A robot's foot has a connector box with a sloping rear face. This part closes the opening in that face and carries the connectors. A fitter must be able to take it off from outside and draw it away on its leads.

The slope is 174 mm long and 226 mm wide, and leans 19° from upright. Its top and bottom corners are rounded 4 mm outside. Roof and chin run on from them, at 71° and 77° to the slope's line. The opening, 116 mm down the slope by 176 mm across, is in the middle. M4 threads stand in the roof and the chin, 14 mm from the corners and 99 mm either side of the middle.

It carries two M40 sockets with 46 mm nuts, one M22 socket with a 26 mm nut and an M20 battery holder with a 24 mm nut. The cable plugs on the M40 sockets are 51 mm across and are turned by hand. Quantity: 150 a year.

The screws stand round the corners of the box, not on the slope, so the panel needs arms that reach them. It is a 2 mm DC01 blank, laser cut, with two tabs bent back at each end. Each tab is 18 mm wide and 24 mm long from the box's corner, with a 4.5 mm hole. The inside bend radius is 4 mm, to lie on the box's 4 mm corners.

The face is 160 × 216 mm and overlaps the opening by 22 mm along the slope and 20 mm across.

The two large sockets sit side by side in the lower half, 90 mm apart. That leaves 39 mm between their plugs for fingers. The small socket and the battery holder sit above them. All four nuts stay inside the opening. Each hole is 0.5 mm larger than its thread. The blank is tumbled, because hands touch its edges, and powder coated, but left bare under the large sockets' nuts, which earth it.

The part in FreeCAD (millimetres):

```python
"""Connector panel. Its four tabs reach round the corners of the box.

It is drawn where it stands on the robot: the origin is the middle of the foot's underside, x points to the rear and z up.
The holes in its face are given from the middle of the slope: down the slope, then across.
"""

import math
import FreeCAD as App
import Part
from FreeCAD import Vector

CLEARANCE = {3: 3.4, 4: 4.5, 5: 5.5, 6: 6.6, 8: 9, 10: 11, 12: 13.5}
FOOT_HEIGHT = 25
SHEET = 2
BOX_TOP = 225
BOX_KNEE = 296
BOX_TIP = (353, 61)
PANEL = (160, 216)
PANEL_TAB = (24, 18)
PANEL_BEND = 4
PANEL_SCREW = 14
PANEL_SOCKETS, BRAKE_SOCKET = ((27, -45), (27, 45)), (-38, 45)
CELL_SPOT = (-38, -45)
CELL_HOLDER = (20, 46, 11)


def outline(points):
    """A polygon of (point, radius) pairs; a radius above zero rounds that corner."""
    corners = []
    for k, (p, r) in enumerate(points):
        if not r:
            corners.append([p])
            continue
        a = (points[k - 1][0] - p).normalize()
        b = (points[(k + 1) % len(points)][0] - p).normalize()
        half = a.getAngle(b) / 2
        reach = r / math.tan(half)
        middle = p + (a + b).normalize() * (r / math.sin(half) - r)
        corners.append([p + a * reach, middle, p + b * reach])
    edges = []
    for k, corner in enumerate(corners):
        edges.append(Part.LineSegment(corners[k - 1][-1], corner[0]).toShape())
        if len(corner) == 3:
            edges.append(Part.Arc(*corner).toShape())
    return Part.Face(Part.Wire(edges))


def bent(path, thickness, radius):
    """The section of a strip that follows the path with its metal on the left; radius: inside each bend."""
    points, left, right = [Vector(x, 0, z) for x, z in path], [], []
    for k, p in enumerate(points):
        u, v = [(b - a).normalize() for a, b in (points[max(k - 1, 0):][:2], points[min(k, len(points) - 2):][:2])]
        q = p + Vector(-u.z - v.z, 0, u.x + v.x) * (thickness / (1 + u.dot(v)))
        turn = u.x * v.z - u.z * v.x
        right.append((p, radius + thickness * (turn > 0) if abs(turn) > 1e-6 else 0))
        left.append((q, radius + thickness * (turn < 0) if abs(turn) > 1e-6 else 0))
    return outline(right + left[::-1])


def frame(origin, x_dir, z_dir):
    return App.Placement(origin, App.Rotation(x_dir, z_dir.cross(x_dir), z_dir, "ZXY"))


def drills(d, points, plane):
    """Cylinders through the sheet that lies on the plane."""
    return [Part.makeCylinder(d / 2, SHEET + 2, Vector(x, y, -1)).transformed(plane.toMatrix()) for x, y in points]


BIG_SOCKET = 40
SMALL_SOCKET = 22
BOX_SLOPE = Vector(BOX_TIP[0] - BOX_KNEE, 0, BOX_TIP[1] - BOX_TOP)
PANEL_PLANE = frame(Vector(BOX_KNEE, 0, BOX_TOP) + BOX_SLOPE * 0.5, BOX_SLOPE, Vector(-BOX_SLOPE.z, 0, BOX_SLOPE.x))
BOX_CHIN = Vector(BOX_KNEE - BOX_TIP[0], 0, FOOT_HEIGHT - BOX_TIP[1])
TAB_PLANES = [
    frame(Vector(BOX_KNEE, 0, BOX_TOP), Vector(-1, 0, 0), Vector(0, 0, 1)),
    frame(Vector(BOX_TIP[0], 0, BOX_TIP[1]), BOX_CHIN, Vector(-BOX_CHIN.z, 0, BOX_CHIN.x)),
]  # roof and chin, from their corners
PANEL_SCREWS = [(PANEL_SCREW, side * (PANEL[1] - PANEL_TAB[1]) / 2) for side in (1, -1)]
PANEL_HOLES = ((BIG_SOCKET + 0.5, PANEL_SOCKETS), (SMALL_SOCKET + 0.5, [BRAKE_SOCKET]), (CELL_HOLDER[0] + 0.5, [CELL_SPOT]))

roof, chin = [plane.multVec(Vector(PANEL_TAB[0], 0, 0)) for plane in TAB_PLANES]
between = PANEL[1] / 2 - PANEL_TAB[1]
section = bent([(roof.x, roof.z), (BOX_KNEE, BOX_TOP), BOX_TIP, (chin.x, chin.z)], SHEET, PANEL_BEND)
panel = section.translated(Vector(0, -PANEL[1] / 2, 0)).extrude(Vector(0, PANEL[1], 0))

cuts = []
for x in (PANEL[0] / 2, -PANEL[0]):
    gap = Part.makeBox(PANEL[0] / 2, 2 * between, 40 + SHEET + 1, Vector(x, -between, -40))
    cuts.append(gap.transformed(PANEL_PLANE.toMatrix()))
for plane in TAB_PLANES:
    cuts += drills(CLEARANCE[4], PANEL_SCREWS, plane)
for d, points in PANEL_HOLES:
    cuts += drills(d, points, PANEL_PLANE)

result = panel.cut(cuts).removeSplitter()
Part.show(result)
```
